Signal lights stand in niches cut into a vehicle's four rounded corners. The back of each niche has to keep dirt out of the body, while a castor swings close behind it.

- Datum: centre of the corner's curve, x toward the vehicle's end, y outward, z from the ground.
- The skin is 3 mm thick, with its inner faces at x = 87 and y = 87. The niche's opening in it begins at y = -12 on the end face and at x = -25 on the side.
- The niche's floor is at z = 66 and its roof at z = 232; both are 3 mm plates.
- The light is 70 mm across and stands at x = 42, y = 36.
- The castor sweeps a circle of radius 103 mm about x = -135, y = -30.
- No real load.
- 80 are needed each year, for both hands of corner.

Two flat faces meeting at a corner close the niche, so one sheet with a single bend replaces two plates and a visible weld. It is 3 mm DC01, as thin as the skin it is welded to, laser cut and bent on the press brake.

The faces the light sees line up with the opening's edges, at x = -25 and y = -12. Both ends run to the skin's inner face at 87 mm. The height of 166 mm fills the space between floor and roof. The light keeps 32 mm behind it and 13 mm beside it.

The bend is the one real choice. The castor passes the outside of this corner, and a sharp one would leave about 5 mm. An inside radius of 12 mm, 15 mm outside, opens that to nearly 8 mm.

With no holes and equal edges top and bottom, the same piece turned over fits the opposite hand.

The model, in CadQuery:

```python
"""Recess wall. Origin at the centre of the corner's curve, on the niche's floor: z = 0 here is 66 above the ground."""

import cadquery as cq

HALF_L = 1210
HALF_W = 390
SKIN = 3
CORNER_R = 90
CORNER_X, CORNER_Y = HALF_L - CORNER_R, HALF_W - CORNER_R
RECESS_X, RECESS_Y, RECESS_FLOOR, RECESS_ROOF = 1095, 288, 66, 232

RECESS_U, RECESS_V = RECESS_X - CORNER_X, RECESS_Y - CORNER_Y
RECESS_BEND = 12  # the castor swings past it


def make_recess_wall():
    end = CORNER_R - SKIN
    outer_r = RECESS_BEND + SKIN
    return (
        cq.Workplane("XY")
        .moveTo(end, RECESS_V)
        .lineTo(RECESS_U + RECESS_BEND, RECESS_V)
        .tangentArcPoint((-RECESS_BEND, RECESS_BEND), relative=True)
        .lineTo(RECESS_U, end)
        .lineTo(RECESS_U - SKIN, end)
        .lineTo(RECESS_U - SKIN, RECESS_V + RECESS_BEND)
        .tangentArcPoint((outer_r, -outer_r), relative=True)
        .lineTo(end, RECESS_V - SKIN)
        .close()
        .extrude(RECESS_ROOF - RECESS_FLOOR)
    )


result = make_recess_wall()
```
